Inside a robot's forearm, an air coupling and a cable plug are joined by hand through a window. Close that window.

The window is 49 mm wide and 109 long where it meets the pad, with 20.5 mm corners. Round it is a flat machined pad, 95.2 × 159.2. Four M5 threads lie at ±36 across and ±46 along, measured from the window's centre. A 1.5 mm rubber gasket, whose opening is 52 × 112 with 22 mm corners, lies between, and is squeezed to about 1.2 mm.

The forearm is rated IP67 and gets hosed down. There is no pressure inside and no load from outside, apart from knocks. Staff open the window whenever they change the tool's cable or hose. Nothing else stands near the pad.

A flat pad needs only a flat plate. The plate must stay straight between four screws 72 and 92 mm apart while it squeezes rubber, so I choose 3 mm mild steel rather than thin sheet.

It measures 92 × 156 mm, which keeps it 1.6 mm inside the pad on every side. It overlaps the window by 21.5 mm at the sides and 23.5 mm at the ends. Each 5.5 mm hole has 7.25 mm of metal to the outer edge, and the gasket is about 9 mm wide between hole and opening, so the seal is not cut short at a screw. The corners have a 30 mm radius, with no point to catch a sleeve or a hose.

The laser cuts outline and holes together, and paint protects the steel from washing. The ends reach 32 mm past the screws, so the seal there should be checked in the water test.

The part in FreeCAD (millimetres):

```python
"""Tube cover. The window's centre is at x = 0, y = 160, for y counts along the forearm from the rear face of its tube. The gasket lies under z = 0."""

import FreeCAD as App
import Part
from FreeCAD import Vector


def grid(us, vs):
    return [(u, v) for u in us for v in vs]


CLEAR = {3: 3.4, 4: 4.5, 5: 5.5, 6: 6.6, 8: 9, 10: 11, 12: 13.5, 16: 17.5, 20: 22, 24: 25}
COVER_SHEET = 3
TUBE_WINDOW_AT = 160
TUBE_COVER = (-46, 46, TUBE_WINDOW_AT - 78, TUBE_WINDOW_AT + 78, 30)
TUBE_COVER_HOLES = grid((-36, 36), (TUBE_WINDOW_AT - 46, TUBE_WINDOW_AT + 46))

u0, u1, v0, v1, r = TUBE_COVER
blank = Part.makeBox(u1 - u0, v1 - v0, COVER_SHEET, Vector(u0, v0, 0))
corners = [e for e in blank.Edges if e.BoundBox.ZLength > COVER_SHEET / 2]
part = blank.makeFillet(r, corners)

holes = [Part.makeCylinder(CLEAR[5] / 2, COVER_SHEET + 2, Vector(u, v, -1)) for u, v in TUBE_COVER_HOLES]
result = part.cut(holes)
Part.show(result)
```
